- The rear end of a robot's forearm: it links a flange on the roll drive to the forearm's tube.
- Datum: the flange's face and axis.
- The flange is 94 mm across, with a 66 mm recess 3.5 mm deep, eight M6 threads 12 mm deep on a 78 mm circle, and a 4 mm dowel on that circle standing 5 mm proud, midway between two threads.
- The tube is 6061 aluminium, 58 mm outside. It starts 53 mm ahead of the datum with a 47 mm bore, 28.5 mm deep. A 5.1 mm side hole lies 14 mm in from its end, in line with one of the flange's threads; seen from the tube, the dowel stands 67.5° anticlockwise from it.
- The tube is joined for good; the flange joint is undone for service, with a key from outside the tube.
- Twist 100 N m. Bending 425 N m, when the elbow drive brakes at its peak.
- Coolant mist, 5 to 40 °C.
- Yearly need: 100.

I turn this from 6061-T6 bar, the same metal as the tube, so the bond sees no difference in expansion. A 66 mm spigot centres it on the flange. Forward of that, a 94 mm flange sweeps down to 58 mm in two large rounds.

The tube slides over a spigot 28 mm long and 0.05 mm under its bore, for retaining compound. At the 100 N m peak the bond carries 100,000 / 23.5 / (π × 47 × 28) = 1 MPa. The 425 N m of bending loads it harder, with up to 425,000 / (π × 23.5² × 28) = 8.7 MPa along the spigot. So the compound must be a high-strength grade, good for some 25 MPa on steel and about half that on aluminium. A 5 mm pin, pressed in through the tube's side hole, backs it up.

The weakest section is that spigot at its shoulder, 47 mm outside and 38 inside: 425,000 / 5,840 = 73 MPa.

Eight open pockets, 12 mm wide, are milled into the sweep. They take the M6 heads on 10 mm of flange, and a key passes outside the tube. The dowel hole is a slip fit, so the forearm lifts off.

CAD program (build123d, mm):

```python
"""Forearm root."""

import math
from typing import NamedTuple
from build123d import *

PITCH = {2.5: 0.45, 3: 0.5, 4: 0.7, 5: 0.8, 6: 1, 8: 1.25, 10: 1.5, 12: 1.75, 16: 2}
TAP_DRILL = {2.5: 2.05, 3: 2.5, 4: 3.3, 5: 4.2, 6: 5, 8: 6.8, 10: 8.5, 12: 10.2, 16: 14}
CLEARANCE = {2.5: 2.9, 3: 3.4, 4: 4.5, 5: 5.5, 6: 6.6, 8: 9, 10: 11, 12: 13.5, 16: 17.5}
HEAD_SEAT = {3: 6, 4: 8, 5: 9.5, 6: 11, 8: 14}  # counterbores for ISO 4762
LEAD = 0.5
TIGHT = -0.02
SLIP = 0.02
PILOT_PLAY, GLUE_GAP = 0.04, 0.05  # of a spigot in its H7 bore, and of a bonded seat, on the diameter


class Reducer(NamedTuple):
    """Closed reducer; its case's rear face lies on z = 0, its output faces up."""
    name: str
    grams: float
    d: float
    length: float
    proud: float  # output face above the case
    spigot: tuple  # rear pilot: diameter, height
    bolts: tuple  # case screws: radius, count, thread, counterbore depth (0: tapped from the rear)
    output: tuple  # output flange: diameter, thickness
    boss: tuple  # output pilot: diameter, height
    threads: tuple  # output screws, each pattern: radius, angles, thread, depth
    dowel: tuple  # radius, angle, diameter, depth on either side
    bore: tuple  # input: diameter, key width
    ratio: int
    teeth_r: float = 0  # pitch radius of a strain wave gear
    ports: tuple = ()  # angles of the grease inlet and outlet


EVEN_8 = tuple(range(0, 360, 45))
WAVE_102 = Reducer("Reducer 102", 1250, 102, 30, 3, (60, 3), (46, 12, 4, 5), (72, 12), (36, 2), ((27, EVEN_8, 5, 10),), (27, 22.5, 4, 5), (14, 5), 80, 31.5)
ADAPTER_D, ADAPTER_T = 94, 22
ADAPTER_PILOT = 66
FLANGE_BOLT_R, FLANGE_PILOT_H = 39, 3
TUBE_D = 58
TUBE_FROM = 108
TUBE_SEAT, TUBE_SPIGOT_L, FOREARM_BORE, CROSS_PIN = 47, 28, 38, 5  # the forearm is bonded and pinned from three pieces
ROOT_FLANGE, ROOT_SEAT, ROOT_SLOT_W = 14, 10, 12
ROOT_NECK, ROOT_ROUND, ROOT_BLEND = 6, 18, 20


def polar(r, angle):
    return r * math.cos(math.radians(angle)), r * math.sin(math.radians(angle))


def ring(r, angles):
    return [polar(r, a) for a in angles]


def outline(points):
    """A polygon; a third number rounds that corner."""
    flat = [p[:2] for p in points]
    anticlockwise = sum(a[0] * b[1] - a[1] * b[0] for a, b in zip(flat, flat[1:] + flat[:1])) > 0
    with BuildSketch(mode=Mode.PRIVATE) as sketch:
        Polygon(*(flat if anticlockwise else flat[::-1]), align=None)
        for x, y, radius in (p for p in points if len(p) > 2 and p[2]):
            fillet(sketch.vertices().sort_by_distance((x, y, 0))[0], radius)
    return sketch.sketch


def slab(sketch, low, high, plane=Plane.XY, mode=Mode.ADD):
    """Extrudes a sketch along the plane's normal from low to high."""
    extrude(plane.offset(low) * sketch, high - low, dir=plane.z_dir, mode=mode)


def turned(points, mode=Mode.ADD, plane=Plane.XY):
    """Revolves an outline of (radius, z) about the plane's normal."""
    revolve(plane * (Plane.XZ * outline(points)), Axis(plane.origin, plane.z_dir), mode=mode)


def top(z):
    return Plane.XY.offset(z)


def under(z):
    """A face that looks down; its y runs the other way."""
    return Plane((0, 0, z), (1, 0, 0), (0, 0, -1))


def radial(r, angle, z):
    """A face that looks away from the axis; its x runs along it."""
    return Plane((*polar(r, angle), z), (0, 0, 1), (*polar(1, angle), 0))


def flipped(points):
    return [(x, -y) for x, y in points]


class Holes(NamedTuple):
    """A pattern of holes that go in from a face. kind: tapped, drilled, reamed or bored."""
    name: str
    face: Plane
    at: list
    kind: str
    d: float
    depth: float
    through: bool = False
    seat: tuple = ()  # counterbore (diameter, depth) or countersink (diameter,)
    fine: float = 0  # pitch of a fine thread

    @property
    def pitch(self):
        return self.fine or PITCH[self.d]

    @property
    def core(self):
        return self.d - self.fine if self.fine else TAP_DRILL[self.d]

    def places(self, lift=0):
        """One place for each hole, on its screw's seat, z pointing out."""
        sunk = self.seat[1] if len(self.seat) == 2 else 0
        return [Location(self.face) * Pos(x, y, lift - sunk) for x, y in self.at]


def clear(name, face, at, m, depth, sunk=0):
    return Holes(name, face, at, "drilled", CLEARANCE[m], depth, True, (HEAD_SEAT[m], sunk) if sunk else ())


def reamed(name, face, at, d, depth, through=False):
    return Holes(name, face, at, "reamed", d, depth, through)


def tight(name, face, at, d, depth, through=False):
    return reamed(name, face, at, d + TIGHT, depth, through)


def slip(name, face, at, d, depth, through=False):
    return reamed(name, face, at, d + SLIP, depth, through)


def drill(*patterns):
    """Cuts patterns of holes into the part that is being built."""
    for holes in patterns:
        r, mouth = holes.d / 2, []
        if len(holes.seat) == 2:
            mouth = [(holes.seat[0] / 2, 0), (holes.seat[0] / 2, -holes.seat[1]), (r, -holes.seat[1])]
        elif holes.seat:
            mouth = [(holes.seat[0] / 2, 0), (r, r - holes.seat[0] / 2)]
        floor = [(0, -holes.depth)]
        if holes.kind == "tapped" and not holes.through:  # the tap drill goes three pitches further
            core, end = holes.core / 2, holes.depth + 3 * holes.pitch
            floor = [(core, -holes.depth), (core, -end), (0, -end)]
        elif holes.kind == "reamed" and not holes.through:  # and the reamer's drill half a millimetre
            floor = [(r - 0.1, -holes.depth), (r - 0.1, -holes.depth - 0.5), (0, -holes.depth - 0.5)]
        with BuildPart(mode=Mode.PRIVATE) as cutter:
            turned([(0, 0), *(mouth or [(r, 0)]), (r, -holes.depth), *floor])
        with Locations(*[Location(holes.face) * Pos(x, y) for x, y in holes.at]):
            add(cutter.part, mode=Mode.SUBTRACT)


ADAPTER_AT = WAVE_102.length + WAVE_102.proud
ROOT_AT = ADAPTER_AT + ADAPTER_T
FLANGE_BOLTS, FLANGE_DOWEL = ring(FLANGE_BOLT_R, EVEN_8), [polar(FLANGE_BOLT_R, 67.5)]
ROOT_L = TUBE_FROM - ROOT_AT
ROOT_SPIGOT, TUBE_SPIGOT = (ADAPTER_PILOT - PILOT_PLAY) / 2, (TUBE_SEAT - GLUE_GAP) / 2
ROOT_OUTLINE = [(FOREARM_BORE / 2, -FLANGE_PILOT_H), (ROOT_SPIGOT - LEAD, -FLANGE_PILOT_H), (ROOT_SPIGOT, LEAD - FLANGE_PILOT_H), (ROOT_SPIGOT, 0),
                (ADAPTER_D / 2 - LEAD, 0), (ADAPTER_D / 2, LEAD), (ADAPTER_D / 2, ROOT_FLANGE, ROOT_ROUND), (TUBE_D / 2, ROOT_L - ROOT_NECK, ROOT_BLEND), (TUBE_D / 2, ROOT_L), (TUBE_SPIGOT, ROOT_L),
                (TUBE_SPIGOT, ROOT_L + TUBE_SPIGOT_L - 1), (TUBE_SPIGOT - 1, ROOT_L + TUBE_SPIGOT_L), (FOREARM_BORE / 2, ROOT_L + TUBE_SPIGOT_L)]


def cross_pin_seat(z):
    return tight("Cross pin", radial(TUBE_SEAT / 2, 0, z), [(0, 0)], CROSS_PIN, (TUBE_SEAT - FOREARM_BORE) / 2 + 0.5, True)


ROOT_HOLES = [clear("Adapter screws", top(ROOT_SEAT), FLANGE_BOLTS, 6, ROOT_SEAT), slip("Adapter dowel", under(0), flipped(FLANGE_DOWEL), 4, 5.5), cross_pin_seat(ROOT_L + TUBE_SPIGOT_L / 2)]


def screw_pockets(width):
    """Open pockets for the heads of a flange's screws."""
    with BuildSketch(mode=Mode.PRIVATE) as pockets:
        with PolarLocations(FLANGE_BOLT_R + width, len(EVEN_8)):
            SlotCenterToCenter(2 * width, width)
    return pockets.sketch


with BuildPart() as root:
    turned(ROOT_OUTLINE)
    slab(screw_pockets(ROOT_SLOT_W), ROOT_SEAT, ROOT_L, mode=Mode.SUBTRACT)
    drill(*ROOT_HOLES)

result = root.part
```
